This fixed foot carries 310 kg of welding robot and load and takes in its cables. Datum: waist axis at the top of the floor plate, z up, millimetres.
- Floor plate: M16 threads on a 335 square.
- Waist reducer: output face at z 94, 170 across, nine M12 threads on a 142 circle from +x, 10 mm pin at x −71.
- Cable tube: bore 60, its 84 flange 3.9 thick, held under that face. The 30 mm cable bundle needs a loose 1 m turn below.
- Connector plate at x 275, centred at z 54: M5 at y ±106 and 6, 32 above and below centre. Sockets behind it: 53 across at y −70, 42 at y 75.
- Stop lever, 25 thick, rocks 20° each way on a 20 × 120 pin along x, through x −160, z 24.
- The turret turns above z 152; the reducer's case, 250 across and down to z 101, and a 40 mm dog 160 from the axis, down to z 132, turn below it.
- Waist grease: enters the reducer's output face at x −9.4, y 53.2, from an M8 fitting below. A 6 mm line feeds it from an M10 nipple in the foot's +y side, at x 215, z 34.
- Cable clip: M6 from below at x 135, y −100.
- Zero gauge key: 6 wide, enters notches in the foot's and the turret's rims at −x.
- Loads: 4,100 N m tipping, 2,400 N m twist.
- 400 a year.

The foot must be stiff, hollow underneath and cheap, and its weight does no harm, so it is sand-cast in grey iron.

A drum of 206 mm radius, with a wall of 13 mm below its floor and 15 mm above, stands on the floor plate, and the corners of a 375 mm square, 20 mm thick, reach out from it to the screws. Tipping pulls 4,100 / (2 × 0.335) = 6.1 kN on each of two M16 screws, or 8.7 kN on one over a corner. As a closed ring the drum would see only about 2.6 MPa, so strength does not set its wall.

A 22 mm floor at z 70 leaves the space below free for the cable turn. Its boss rises to z 98 and is bored 170 × 4 for the reducer, then 84 × 4 for the tube's flange, so the M12 screws from below clamp the reducer and trap the flange.

A box at the rear reaches the connector plate, with a window behind the sockets. The lever stands between cheeks 25.6 apart, in a floor slot that widens to let it rock. Four 6.6 mm holes drain the floor and also hold the casting on the machine table.

The model, in FreeCAD:

```python
"""Base."""

import math
import FreeCAD as App
import Part
from FreeCAD import Vector

X, Y, Z, ORIGIN = Vector(1, 0, 0), Vector(0, 1, 0), Vector(0, 0, 1), Vector(0, 0, 0)
DRAFT, STOCK, LEAD_IN = 1.3, 3, 0.6
PITCH = {3: 0.5, 4: 0.7, 5: 0.8, 6: 1, 8: 1.25, 10: 1.5, 12: 1.75, 16: 2}
TAP_DRILL = {3: 2.5, 4: 3.3, 5: 4.2, 6: 5, 8: 6.8, 10: 8.5, 12: 10.2, 16: 14}
CLEARANCE = {3: 3.4, 4: 4.5, 5: 5.5, 6: 6.6, 8: 9, 10: 11, 12: 13.5, 16: 17.5}
COUNTERBORE = {4: 8, 5: 10, 6: 11, 8: 15, 10: 18, 12: 20, 16: 26}
DRILL_POINT = 0.3  # length of a 118 degree point, in diameters
GREASE_THREAD = 8
LARGE_PIN = (10, 24)


def polar(radius, degrees):
    return Vector(radius * math.cos(math.radians(degrees)), radius * math.sin(math.radians(degrees)), 0)


def ring(centre, pcd, count, start=0):
    return [centre + polar(pcd / 2, start + 360 * k / count) for k in range(count)]


def grid(xs, ys, zs):
    return [Vector(x, y, z) for x in xs for y in ys for z in zs]


SKETCH_AXES = {"x": (Y, Z, X), "y": (X, Z, Y), "z": (X, Y, Z)}  # outlines are (y, z), (x, z) and (x, y)


def outline(axis, points, level=0):
    """The wire round a polygon whose points are (u, v) or (u, v, corner radius)."""
    across, up, along = SKETCH_AXES[axis]
    spots = [across * p[0] + up * p[1] + along * level for p in points]
    bends = []
    for k, point in enumerate(spots):
        radius = points[k][2] if len(points[k]) > 2 else 0
        if not radius:
            bends.append([point])
            continue
        back = (spots[k - 1] - point).normalize()
        on = (spots[(k + 1) % len(spots)] - point).normalize()
        half = back.getAngle(on) / 2
        reach = radius / math.tan(half)
        middle = point + (back + on).normalize() * (radius / math.sin(half) - radius)
        bends.append([point + back * reach, middle, point + on * reach])
    edges = []
    for bend, following in zip(bends, bends[1:] + bends[:1]):
        if len(bend) == 3:
            edges.append(Part.Arc(*bend).toShape())
        edges.append(Part.LineSegment(bend[-1], following[0]).toShape())
    return Part.Wire(edges)


def rectangle(u0, u1, v0, v1, radius=0):
    return [(u0, v0, radius), (u1, v0, radius), (u1, v1, radius), (u0, v1, radius)]


def prism(axis, points, start, end):
    """An outline drawn out along x, y or z."""
    return Part.Face(outline(axis, points, start)).extrude(SKETCH_AXES[axis][2] * (end - start))


def round_top(body, top, radius):
    return body.makeFillet(radius, [e for e in body.Edges if abs(e.CenterOfMass.z - top) < 1e-4])


def draft_inset(top):
    return (top + STOCK) * math.tan(math.radians(DRAFT))


def drafted(u0, u1, v0, v1, corner, top, radius):
    """A cast block, widest at the parting and drafted toward its top, which has a rounded rim."""
    inset = draft_inset(top)
    low = outline("z", rectangle(u0, u1, v0, v1, corner), -STOCK)
    high = outline("z", rectangle(u0 + inset, u1 - inset, v0 + inset, v1 - inset, corner - inset), top)
    return round_top(Part.makeLoft([low, high], True, True), top, radius)


def revolved(profile):
    """A round body from its half section: points (radius, height) or (radius, height, corner radius)."""
    return Part.Face(outline("y", profile)).revolve(ORIGIN, Z, 360)


def block(x0, x1, y0, y1, z0, z1):
    return Part.makeBox(x1 - x0, y1 - y0, z1 - z0, Vector(x0, y0, z0))


# Holes go in from their points; out points away from the metal.
def drilled(points, out, d, depth):
    return [Part.makeCylinder(d / 2, depth, p, -out) for p in points]


def blind(point, out, d, depth, drill, drill_depth):
    """A thread or reamed bore, with the drilled hole behind it."""
    bore = Part.makeCylinder(d / 2, depth, point, -out)
    behind = Part.makeCylinder(drill / 2, drill_depth, point, -out)
    tip = Part.makeCone(drill / 2, 0, DRILL_POINT * drill, point - out * drill_depth, -out)
    return [bore.multiFuse([behind, tip]).removeSplitter()]


def clearance(points, out, size, depth, sunk):
    holes = []
    for p in points:
        head = Part.makeCylinder(COUNTERBORE[size] / 2, sunk, p, -out)
        holes.append(head.fuse(Part.makeCylinder(CLEARANCE[size] / 2, depth, p, -out)).removeSplitter())
    return holes


def seat(centre, out, d, depth, chamfer=LEAD_IN):
    bore = Part.makeCylinder(d / 2, depth, centre, -out)
    return bore.fuse(Part.makeCone(d / 2 + chamfer, d / 2, chamfer, centre, -out)).removeSplitter()


def notch(end, long, deep=5, wide=6):
    """A zero notch, which runs from its round end along -x and out at a rim. A gauge key enters both notches of an axis only at its zero"""
    x, y, r, z = end.x, end.y, wide / 2, end.z - deep
    a, b = Vector(x, y - r, z), Vector(x, y + r, z)
    c, d = Vector(x - long, y + r, z), Vector(x - long, y - r, z)
    wire = Part.Wire([
        Part.Arc(a, Vector(x + r, y, z), b).toShape(),
        Part.LineSegment(b, c).toShape(),
        Part.Arc(c, Vector(x - long - r, y, z), d).toShape(),
        Part.LineSegment(d, a).toShape(),
    ])
    return Part.Face(wire).extrude(Z * (deep + 1))


# The waist's cycloidal reducer
WAIST_OUTPUT, WAIST_UNIT_FACE = 170, 58
WAIST_OUTPUT_PCD, WAIST_OUTPUT_SCREW, WAIST_OUTPUT_SCREWS = 142, 12, 9
WAIST_PIN_SPOT = X * (-WAIST_OUTPUT_PCD / 2)  # between two of the output's screws
FIXTURE = 6.6  # drain holes, by which the large castings are also screwed to the machine table
FOOT, FOOT_BOLTS, FOOT_THICK = 375, 335, 20
FOOT_POINTS = grid((-FOOT_BOLTS / 2, FOOT_BOLTS / 2), (-FOOT_BOLTS / 2, FOOT_BOLTS / 2), [FOOT_THICK])
BASE_R, BASE_HIGH, BASE_WALL, BASE_REAR = 206, 148, 15, 275
TURRET_UNDER = 152
WAIST_FACE = TURRET_UNDER - WAIST_UNIT_FACE
BASE_FLOOR = (70, 92)
TUBE_BORE = 60
TUBE_FLANGE = 84
TUBE_LIP = 4
PANEL_MIDDLE = 54
PANEL_PAD = 96
BOARD_AT = Vector(6, 0, 0)
PANEL_HEIGHTS = (PANEL_MIDDLE - 32, PANEL_MIDDLE + 32)
PLATE_POINTS = grid([BASE_REAR], (-106, 106), PANEL_HEIGHTS)
LID_POINTS = grid([BASE_REAR], [BOARD_AT.x], PANEL_HEIGHTS)
PANEL_SCREWS = PLATE_POINTS + LID_POINTS
PANEL_WINDOW = rectangle(-98, 98, PANEL_MIDDLE - 25, PANEL_MIDDLE + 25, 8)
POWER_SOCKET = Vector(BASE_REAR, -70, PANEL_MIDDLE)
POWER_WINDOW = 62
BASE_FOOT_HOLES = drilled(FOOT_POINTS, Z, 18, FOOT_THICK)
BASE_DRAINS = drilled(ring(Z * BASE_FLOOR[1], 320, 4, 45), Z, FIXTURE, BASE_FLOOR[1] - BASE_FLOOR[0])
BASE_OUTPUT_HOLES = clearance(ring(Z * BASE_FLOOR[0], WAIST_OUTPUT_PCD, WAIST_OUTPUT_SCREWS), -Z, WAIST_OUTPUT_SCREW, WAIST_FACE - BASE_FLOOR[0], sunk=2)
BASE_BOSS = seat(Z * (WAIST_FACE + 4), Z, WAIST_OUTPUT, 4)
BASE_SEATS = [BASE_BOSS, seat(Z * WAIST_FACE, Z, TUBE_FLANGE, TUBE_LIP)]
BASE_PANEL_HOLES = drilled(PANEL_SCREWS, X, 5, 12)
PIN_DEPTH = LARGE_PIN[1] / 2 + 0.5
BASE_PIN = blind(Z * WAIST_FACE + WAIST_PIN_SPOT, Z, LARGE_PIN[0], PIN_DEPTH, LARGE_PIN[0] - 0.2, PIN_DEPTH + 1.5)
BASE_NOTCH = [notch(Vector(-195, 0, BASE_HIGH), 12)]
WAIST_GREASE_WAY = polar(54, 100)  # the waist is filled from below, by a line from the connector box, and vents through the turret's deck
BASE_GREASE_PORTS = (drilled([WAIST_GREASE_WAY + Z * BASE_FLOOR[0]], -Z, GREASE_THREAD, WAIST_FACE - BASE_FLOOR[0])
                     + drilled([Vector(215, 131.5, 34)], Y, 10, 16))
BASE_CLIP_HOLE = blind(Vector(135, -100, BASE_FLOOR[0]), -Z, 6, 12, TAP_DRILL[6], 12 + 3 * PITCH[6])
LEVER_PIVOT = Vector(-160, 0, 24)
LEVER_BAR = 25
LEVER_EYE = 20
LEVER_SWING = 20
LEVER_PIN = (20, 120)
LEVER_SLOT = LEVER_BAR + 3
LEVER_FORK = LEVER_BAR + 0.6
PIVOT_MOUTH = -239
BASE_PIVOT_HOLE = drilled([Vector(PIVOT_MOUTH - 1, 0, LEVER_PIVOT.z)], -X, LEVER_PIN[0], LEVER_PIN[1] + 1)


def lever_slot():
    edge = lambda z: (z - LEVER_PIVOT.z) * math.tan(math.radians(LEVER_SWING)) + LEVER_BAR / 2 / math.cos(math.radians(LEVER_SWING))
    low, high = BASE_FLOOR[0] - 1, BASE_FLOOR[1] + 1
    return prism("x", [(-edge(low), low), (edge(low), low), (edge(high), high), (-edge(high), high)], LEVER_PIVOT.x - LEVER_SLOT / 2, LEVER_PIVOT.x + LEVER_SLOT / 2)


def cheek(start, end):
    """A lug round the lever's pin, its sides running up from the eye to the floor."""
    half, top = 24, BASE_FLOOR[0] + 1
    rise = top - LEVER_PIVOT.z
    heading = math.atan2(rise, half) + math.asin(LEVER_EYE / math.hypot(half, rise))
    y, z = LEVER_EYE * math.sin(heading), LEVER_PIVOT.z - LEVER_EYE * math.cos(heading)
    left, right = Vector(start, -y, z), Vector(start, y, z)
    top_left, top_right = Vector(start, -half, top), Vector(start, half, top)
    wire = Part.Wire([
        Part.Arc(left, Vector(start, 0, LEVER_PIVOT.z - LEVER_EYE), right).toShape(),
        Part.LineSegment(right, top_right).toShape(),
        Part.LineSegment(top_right, top_left).toShape(),
        Part.LineSegment(top_left, left).toShape(),
    ])
    return Part.Face(wire).extrude(X * (end - start))


def base_casting():
    drum = Part.makeCone(BASE_R, BASE_R - draft_inset(BASE_HIGH), BASE_HIGH + STOCK, Vector(0, 0, -STOCK))
    body = round_top(drum, BASE_HIGH, 3)
    body = body.fuse(drafted(-FOOT / 2, FOOT / 2, -FOOT / 2, FOOT / 2, 20, FOOT_THICK, 3)).removeSplitter()
    body = body.fuse(drafted(120, BASE_REAR + 5, -132, 132, 12, BASE_HIGH - 2, 8)).removeSplitter()  # connector box
    body = body.fuse(drafted(-240, -170, -28, 28, 10, BASE_HIGH - 6, 6)).removeSplitter()  # boss of the stop lever's pin
    return body


def base_room():
    inner, (under, over), boss = BASE_R - BASE_WALL, BASE_FLOOR, WAIST_FACE + 4 + STOCK
    room = revolved([(0, -STOCK), (inner + 2, -STOCK), (inner, under, 8), (TUBE_BORE / 2 + 1, under), (TUBE_BORE / 2 + 1, boss), (96, boss),
                     (99, over, 3), (inner - 2, over, 8), (inner - 3, BASE_HIGH), (0, BASE_HIGH)])
    room = room.fuse(prism("y", [(150, -STOCK), (BASE_REAR - 12, -STOCK), (BASE_REAR - 12, 132, 8), (BASE_R + 2, 132, 8), (BASE_R + 2, under - 4), (150, under - 4)], -116, 116))
    window = prism("x", PANEL_WINDOW, BASE_REAR - 20, BASE_REAR + 8)
    socket = Part.makeCylinder(POWER_WINDOW / 2, 28, POWER_SOCKET - X * 20, X)
    room = room.multiFuse([window, socket]).removeSplitter()
    gap = LEVER_FORK / 2 - 2
    room = room.cut(cheek(-BASE_R, LEVER_PIVOT.x - gap))
    room = room.cut(cheek(LEVER_PIVOT.x + gap, PIVOT_MOUTH + LEVER_PIN[1]))
    return room.fuse(lever_slot()).removeSplitter()


base = base_casting().cut(base_room()).removeSplitter()
for stock in (
    block(-1200, 1200, -1200, 1200, -60, 0),
    Part.makeCylinder(105, 8, Vector(0, 0, WAIST_FACE + 4)),
    block(BASE_REAR, BASE_REAR + 10, -140, 140, -5, PANEL_PAD),
    block(LEVER_PIVOT.x - LEVER_FORK / 2, LEVER_PIVOT.x + LEVER_FORK / 2, -30, 30, 0, BASE_FLOOR[0] - 0.5),
):
    base = base.cut(stock)
base = base.removeSplitter()
for features in (BASE_SEATS, BASE_FOOT_HOLES, BASE_DRAINS, BASE_OUTPUT_HOLES, BASE_PANEL_HOLES,
                 BASE_PIN, BASE_NOTCH, BASE_GREASE_PORTS, BASE_CLIP_HOLE, BASE_PIVOT_HOLE):
    for cutter in features:
        base = base.cut(cutter)

result = base.removeSplitter()
Part.show(result)
```
